- Middle of a servo body; aligns motor, sensor and gears. 12,000 yearly.
- Datum: upper joint centre, x toward lead, z up; mm. Outline 35 × 15, R1.2; lower joint z −10.9.
- Top pocket: 33 × 13.4, corners cut 3.9. Bottom pocket: x −0.1 to 16.7, 13.4 wide.
- Four M1.6 through-screws, 31.6 × 11.6.
- Motor: Ø14.96, x −7.9, face z −1.2; countersunk M1.6 screws on Ø10 at ±120°; pinion Ø3.26 to z 1.15.
- Ø2.01 pins: x −1 from z −1.2; x −8.65 from z 1.5. Gears stand at z 0.4 and 3.75.
- First wheel: Ø11.62, z 0.2–1.05. Second: bell, Ø5.6 inside.
- Bearing: bore 4, x 7.4, z 1.35–3.85; 215 N.
- Potentiometer, same axis: face z −2.7, pilot Ø4.94, shaft Ø2.4; M1.6 ears at 7.4/0° and 6.2/215°.
- Output lug: radius 5.1, 22°, down to z −1.1; stops at ±90°, 1.47 N·m.
- Grommet keeper: 6.8 wide, x 15.5–16.7, rises 1 above lower joint.

Everything that must line up meets in this piece, so I mill it from 6061-T6 in two set-ups. The motor bore and sensor bay come from below. The deck, pin seats and bearing post are then cut together from above.

The motor needs a 15 mm bore in a 15 mm body. Windows 3.6 mm wide end the side walls at 0.22 mm instead of a feather edge.

The deck stands 1 mm proud as a spigot, 0.03 mm inside the top pocket all round. A 12 mm recess sinks the first wheel and cuts into the hood over the motor pinion, so the wheel can drop in past it. The 5.2 mm hood carries the second pin inside the bell.

The bearing post is 4 mm outside and 2.5 mm inside, for the sensor shaft. 215 N acting 1.25 mm above its collar gives about 50 MPa. The stop track is 1.5 mm wide and spans 202° between its end centres, which leaves the 22° lug 90° each way. Lips 0.57 mm thick locate the bottom case.

The model, in build123d:

```python
"""Centre case."""

import math
from typing import NamedTuple
from build123d import *

class Gear(NamedTuple):
    """Involute teeth, one of them on +X; the tips are turned down by topping x module."""
    module: float
    teeth: int
    shift: float
    topping: float = 0
    pressure_angle: float = 20

    @property
    def pitch_d(self):
        return self.module * self.teeth

    @property
    def tip_d(self):
        return self.module * (self.teeth + 2 + 2 * self.shift - 2 * self.topping)

    @property
    def root_d(self):
        return self.module * (self.teeth - 2.5 + 2 * self.shift)


CASE_L, CASE_W, CORNER_R = 35, 15, 1.2
CENTRE_H = 10.9
LEAD_IN = 0.3
EDGE_BREAK = 0.2
OUTPUT_X = 7.4
WINDOW_W = 3.6
WINDOW_TOP = -0.5
SCREW_PITCH = (31.6, 11.6)
SCREW_D = 1.6
SCREW_CLEAR_D = 1.8
COUNTERSINK_D = 3.2
MOTOR_PINION, WHEEL_1 = Gear(0.3, 8, 0.54, 0.11), Gear(0.3, 38, -0.75, -0.11)
PINION_1, WHEEL_2 = Gear(0.3, 11, 0.55, 0.05), Gear(0.3, 40, -0.65)
PINION_2 = Gear(0.4, 10, 0.65, 0.12)
PINION_3, OUTPUT_WHEEL = PINION_2, Gear(0.4, 32, -0.72)  # the second and third pinions are one part
LONG_PIN_X = OUTPUT_X - (PINION_3.pitch_d + OUTPUT_WHEEL.pitch_d) / 2
SHORT_PIN_X = LONG_PIN_X - (PINION_1.pitch_d + WHEEL_2.pitch_d) / 2
MOTOR_X = LONG_PIN_X - (MOTOR_PINION.pitch_d + WHEEL_1.pitch_d) / 2
LONG_PIN_Z = -1.2
SHORT_PIN_Z = 1.5
PIN_PRESS_D = 2
PIN_PILOT_D, PIN_PILOT_DEPTH = 1.85, 0.5
OUTPUT_Z = 1.35
STOP_LUG_ANGLE = 22
LOWER_BEARING = (4, 9, 2.5)
BEARING_SLIP = 0.005
GEAR_ROOM_L = 33
GEAR_ROOM_W = 13.4
GEAR_ROOM_CUT = 3.9
GEAR_ROOM_R = 2.6
DECK_Z, SPIGOT_PLAY = 1, 0.03
WHEEL_ROOM_D, PIN_BOSS_D, PIN_BOSS_TOP = 12, 5, 0.4  # the first wheel lies in a recess, down to the joint's level
HOOD_D, HOOD_TOP = 5.2, 3.75
PINION_ROOM_D, PINION_ROOM_TOP = 3.6, 1.35
COLLAR_D, POST_D, POST_TOP, POST_BORE_D = 5, LOWER_BEARING[0] - BEARING_SLIP, 3.75, 2.5
TRACK_R, TRACK_W, TRACK_Z, STOP_TRAVEL = 5.1, 1.5, -1.3, 180  # the stop lug meets the ends of its track 90 degrees either side of neutral
BAY_LEFT, BAY_RIGHT, BAY_W, BAY_CUT, BAY_R = -0.1, 16.7, 13.4, 3.9, 2.2
LIP_T, LIP_H, LIP_GAP = 0.6, 1.2, 6
EAR_ROOM_W, EAR_ROOM_R = 5, 1.6
HOLLOW_L, HOLLOW_W, HOLLOW_R = 8.8, 8.8, 2.6  # lightens the motor end
MOTOR_BORE_D = 15
MOTOR_FACE_Z = -1.2
MOTOR_PCD, MOTOR_HOLES = 10, 3  # the hole under the first wheel stays empty
POT_FACE_Z = -2.7
POT_NOSE_D = 5
POT_NOSE_H = 1.5
POT_EARS = [(7.4, 0), (6.2, 215)]  # radius, angle: unlike, so that it fits one way only
KEEPER_LIP = 1
KEEPER_ROOM_W = 8.2
KEEPER_ROOM_R = 0.8
UP = (Align.CENTER, Align.CENTER, Align.MIN)
DOWN = (Align.CENTER, Align.CENTER, Align.MAX)


def polar(radius, angle, x=0):
    return x + radius * math.cos(math.radians(angle)), radius * math.sin(math.radians(angle))


def four(pitch):
    return [(i * pitch[0] / 2, j * pitch[1] / 2) for i, j in ((1, 1), (-1, 1), (-1, -1), (1, -1))]


CASE_SCREWS = four(SCREW_PITCH)
LOWER_SEATS = [(LONG_PIN_X, PIN_BOSS_TOP, LONG_PIN_Z), (SHORT_PIN_X, HOOD_TOP, SHORT_PIN_Z)]  # x, mouth, floor
MOTOR_SCREWS = [polar(MOTOR_PCD / 2, side * 360 / MOTOR_HOLES, MOTOR_X) for side in (1, -1)]
POT_SCREWS = [polar(*ear, OUTPUT_X) for ear in POT_EARS]


def level(sketch, z):
    return Plane.XY.offset(z) * sketch


def rounded_box(length, width, radius, x=0, y=0):
    with BuildSketch() as box:
        with Locations((x, y)):
            RectangleRounded(length, width, radius)
    return box.sketch


def case_outline():
    return rounded_box(CASE_L, CASE_W, CORNER_R)


def stop_track(angle, x=0):
    """A curved slot about the output axis, its middle on +X."""
    with BuildSketch() as track:
        with BuildLine():
            path = CenterArc((x, 0), TRACK_R, -angle / 2, angle)
        SlotArc(path, TRACK_W)
    return track.sketch


def gear_room(inset=0):
    """The top case's pocket, its corners cut off round the screws."""
    x, y = GEAR_ROOM_L / 2, GEAR_ROOM_W / 2
    with BuildSketch() as room:
        Rectangle(2 * x, 2 * y)
        chamfer(room.vertices(), GEAR_ROOM_CUT)
        offset(amount=-GEAR_ROOM_R, kind=Kind.INTERSECTION)
        offset(amount=GEAR_ROOM_R - inset)
    return room.sketch


def bay(inset=0):
    """The bottom case's pocket for the board, its outer corners cut off round the screws."""
    with BuildSketch() as room:
        with Locations(((BAY_LEFT + BAY_RIGHT) / 2, 0)):
            Rectangle(BAY_RIGHT - BAY_LEFT, BAY_W)
        chamfer(room.vertices().group_by(Axis.X)[-1], BAY_CUT)
        offset(amount=-BAY_R, kind=Kind.INTERSECTION)
        offset(amount=BAY_R - inset)
    return room.sketch


def hollow():
    return rounded_box(HOLLOW_L, HOLLOW_W, HOLLOW_R, MOTOR_X - HOLLOW_L / 2)


def end_pocket(width, radius):
    """A pocket that squares off the bay at the lead's end."""
    return rounded_box(EAR_ROOM_W, width, radius, BAY_RIGHT - EAR_ROOM_W / 2)


WINDOW_Y = math.sqrt(MOTOR_BORE_D ** 2 - WINDOW_W ** 2) / 2  # where a window's jamb meets the motor bore


def windows():
    """Both motor windows."""
    with BuildSketch() as both:
        with Locations([(MOTOR_X, side * (WINDOW_Y + WINDOW_W / 2)) for side in (1, -1)]):
            SlotCenterToCenter(WINDOW_W, WINDOW_W, rotation=90)
    return both.sketch


def edges_at(part, z):
    return part.edges().filter_by_position(Axis.Z, z - 0.001, z + 0.001)


def circles(part, d, z):
    return edges_at(part, z).filter_by(GeomType.CIRCLE).filter_by(lambda edge: abs(2 * edge.radius - d) < 0.001)


with BuildPart() as centre:
    extrude(case_outline(), -CENTRE_H)
    # The deck is the spigot for the top case
    extrude(gear_room(SPIGOT_PLAY), DECK_Z)
    chamfer(edges_at(centre, DECK_Z), LEAD_IN)
    # Hood over the motor pinion
    with Locations((SHORT_PIN_X, 0, DECK_Z)):
        Cylinder(HOOD_D / 2, HOOD_TOP - DECK_Z, align=UP)
    chamfer(edges_at(centre, HOOD_TOP), LEAD_IN)
    # Post of the 618/4 bearing, and the track of the stop lug
    with Locations((OUTPUT_X, 0, DECK_Z)):
        Cylinder(COLLAR_D / 2, OUTPUT_Z - DECK_Z, align=UP)
        Cylinder(POST_D / 2, POST_TOP - DECK_Z, align=UP)
    chamfer(circles(centre, POST_D, POST_TOP), LEAD_IN)
    extrude(level(stop_track(STOP_TRAVEL + STOP_LUG_ANGLE, OUTPUT_X), TRACK_Z), DECK_Z - TRACK_Z, mode=Mode.SUBTRACT)
    # Recess for the first wheel, which drops in past the hood, and the boss of the long pin
    with Locations((LONG_PIN_X, 0, 0)):
        Cylinder(WHEEL_ROOM_D / 2, HOOD_TOP, align=UP, mode=Mode.SUBTRACT)
        Cylinder(PIN_BOSS_D / 2, PIN_BOSS_TOP, align=UP)
    # Two lips that locate the bottom case, and the room between them
    extrude(level(bay(SPIGOT_PLAY), -CENTRE_H), -LIP_H)
    chamfer(edges_at(centre, -CENTRE_H - LIP_H), LEAD_IN)
    with Locations((0, 0, -CENTRE_H)):
        Box(CASE_L, LIP_GAP, LIP_H, align=DOWN, mode=Mode.SUBTRACT)
    extrude(level(bay(LIP_T), POT_FACE_Z), -CENTRE_H, mode=Mode.SUBTRACT)
    # Pockets for the potentiometer's long ear and for the grommet's keeper
    extrude(level(end_pocket(EAR_ROOM_W, EAR_ROOM_R), POT_FACE_Z), -CENTRE_H, mode=Mode.SUBTRACT)
    extrude(level(end_pocket(KEEPER_ROOM_W, KEEPER_ROOM_R), KEEPER_LIP + EDGE_BREAK - CENTRE_H), -CENTRE_H, mode=Mode.SUBTRACT)
    # Motor bore, windows, room for the pinion, and countersunk screw holes
    with Locations((MOTOR_X, 0, MOTOR_FACE_Z)):
        Cylinder(MOTOR_BORE_D / 2, CENTRE_H, align=DOWN, mode=Mode.SUBTRACT)
        Cylinder(PINION_ROOM_D / 2, PINION_ROOM_TOP - MOTOR_FACE_Z, align=UP, mode=Mode.SUBTRACT)
    extrude(level(windows(), WINDOW_TOP), -CENTRE_H, mode=Mode.SUBTRACT)
    extrude(level(hollow(), MOTOR_FACE_Z), -CENTRE_H, mode=Mode.SUBTRACT)
    with Locations([(x, y, DECK_Z) for x, y in MOTOR_SCREWS]):
        CounterSinkHole(SCREW_CLEAR_D / 2, COUNTERSINK_D / 2, DECK_Z - MOTOR_FACE_Z, 90)
    # Seats of the gear pins
    for x, mouth, floor in LOWER_SEATS:
        with Locations((x, 0, mouth)):
            Cylinder(PIN_PRESS_D / 2, mouth - floor, align=DOWN, mode=Mode.SUBTRACT)
            Cylinder(PIN_PILOT_D / 2, mouth - floor + PIN_PILOT_DEPTH, align=DOWN, mode=Mode.SUBTRACT)
        chamfer(circles(centre, PIN_PRESS_D, mouth), EDGE_BREAK)
    # Pilot, shaft hole and tapped holes for the potentiometer
    with Locations((OUTPUT_X, 0, POT_FACE_Z)):
        Cylinder(POT_NOSE_D / 2, POT_NOSE_H + EDGE_BREAK, align=UP, mode=Mode.SUBTRACT)
        Cylinder(POST_BORE_D / 2, POST_TOP - POT_FACE_Z, align=UP, mode=Mode.SUBTRACT)
    chamfer(circles(centre, POT_NOSE_D, POT_FACE_Z), LEAD_IN)
    with Locations(POT_SCREWS):
        Hole(SCREW_D / 2)
    with Locations(CASE_SCREWS):
        Hole(SCREW_CLEAR_D / 2)

result = centre.part
```
